A crank in a helium refrigerator drives a vertical rod through this piece, which turns the crank's circle into a straight stroke of 25 mm at 120 rpm.
- The crank carries a ball bearing, 22 mm across and 7 mm wide, on a 12.5 mm radius. It rolls on this piece.
- Two fixed plastic shoes guide it at crank height. Their groove floors are 58 mm apart; the grooves are 9 mm wide, 5 mm deep and 32 mm tall.
- The rod is 12 mm across, with an M8 × 1 stud 10 mm long. Its shoulder sits 27 mm below the bearing's centre at mid-stroke.
- Room above and below the crank axis: 32 and 34.5 mm, but 40.5 mm below within a 30 mm circle round the rod. Along the crank axis: 7 mm each way.
- Load: 500 N up or down.
- Dry helium, no oil.

Without oil, the bearing's track and the guided edges must be hard, so I mill the yoke from 440C, harden it and grind the running faces. 440C hardens right through, the thread too, so that is cut before hardening.

The slot is 22.06 mm high, 0.06 mm over the bearing, so the load reverses with little knock. The bearing needs 25 + 22 = 47 mm of length and gets 49. The web above the slot is 7 mm high and 12 mm thick. Taken as a freely supported beam it sees 500 × 49 / 4 / 97 mm³ = 63 MPa.

Each end is thinned to an 8.9 mm tongue for the 9 mm groove, and the width of 57.94 mm leaves 0.06 mm between the shoes.

A boss 14 mm wide reaches down to the rod's shoulder. Its hole ends blind, 3 mm below the slot, so the bearing's track stays whole. At the bottom of the stroke the boss clears the floor by 1 mm.

CAD program (FreeCAD, mm):

```python
"""Yoke at mid-stroke: the origin lies on the crank's axis, y points up and z runs along that axis."""

import FreeCAD as App
import Part
from FreeCAD import Vector

WAY_Y, WAY_W, TONGUE_Y = 29, 9, 23.5  # the yoke's ends are tongues that slide in two shoes
YOKE_W, YOKE_T, TONGUE_T, YOKE_TOP, YOKE_FOOT, YOKE_CORNER = 2 * WAY_Y - 0.06, 12, WAY_W - 0.1, 18, -20, 2
BOSS_W, BOSS_END, BOSS_R = 14, -27, 5  # the rod's thread ends blind in this boss, under the roller's track
SLOT_L, SLOT_H, SLOT_R = 49, 22.06, 6
STUD_D = 8
STUD_PITCH = 1
STUD_TAP = 11.5
STUD_HOLE = 13
YOKE_SIDE = [(BOSS_W / 2, BOSS_END), (BOSS_W / 2, YOKE_FOOT), (YOKE_W / 2 - YOKE_CORNER, YOKE_FOOT), (YOKE_W / 2, YOKE_FOOT + YOKE_CORNER),
             (YOKE_W / 2, YOKE_TOP - YOKE_CORNER), (YOKE_W / 2 - YOKE_CORNER, YOKE_TOP)]

outline = YOKE_SIDE + [(-x, y) for x, y in YOKE_SIDE[::-1]]
points = [Vector(x, y, -YOKE_T / 2) for x, y in outline]
yoke = Part.Face(Part.makePolygon(points + points[:1])).extrude(Vector(0, 0, YOKE_T))
boss_corners = [e for e in yoke.Edges
                if abs(abs(e.CenterOfMass.x) - BOSS_W / 2) < 0.01 and abs(e.CenterOfMass.y - YOKE_FOOT) < 0.01]
yoke = yoke.makeFillet(BOSS_R, boss_corners)

slot = Part.makeBox(SLOT_L, SLOT_H, YOKE_T, Vector(-SLOT_L / 2, -SLOT_H / 2, -YOKE_T / 2))
slot = slot.makeFillet(SLOT_R, [e for e in slot.Edges if abs(e.BoundBox.ZLength - YOKE_T) < 0.01])
yoke = yoke.cut(slot)

for x in (-TONGUE_Y - YOKE_T, TONGUE_Y):  # steps beside the tongues
    for z in (-TONGUE_T / 2 - YOKE_T, TONGUE_T / 2):
        yoke = yoke.cut(Part.makeBox(YOKE_T, 2 * YOKE_W, YOKE_T, Vector(x, -YOKE_W, z)))

boss_end = Vector(0, BOSS_END, 0)
yoke = yoke.cut(Part.makeCylinder((STUD_D - STUD_PITCH) / 2, STUD_HOLE, boss_end, Vector(0, 1, 0)))
yoke = yoke.cut(Part.makeCylinder(STUD_D / 2, STUD_TAP, boss_end, Vector(0, 1, 0)))

result = yoke.removeSplitter()
Part.show(result)
```
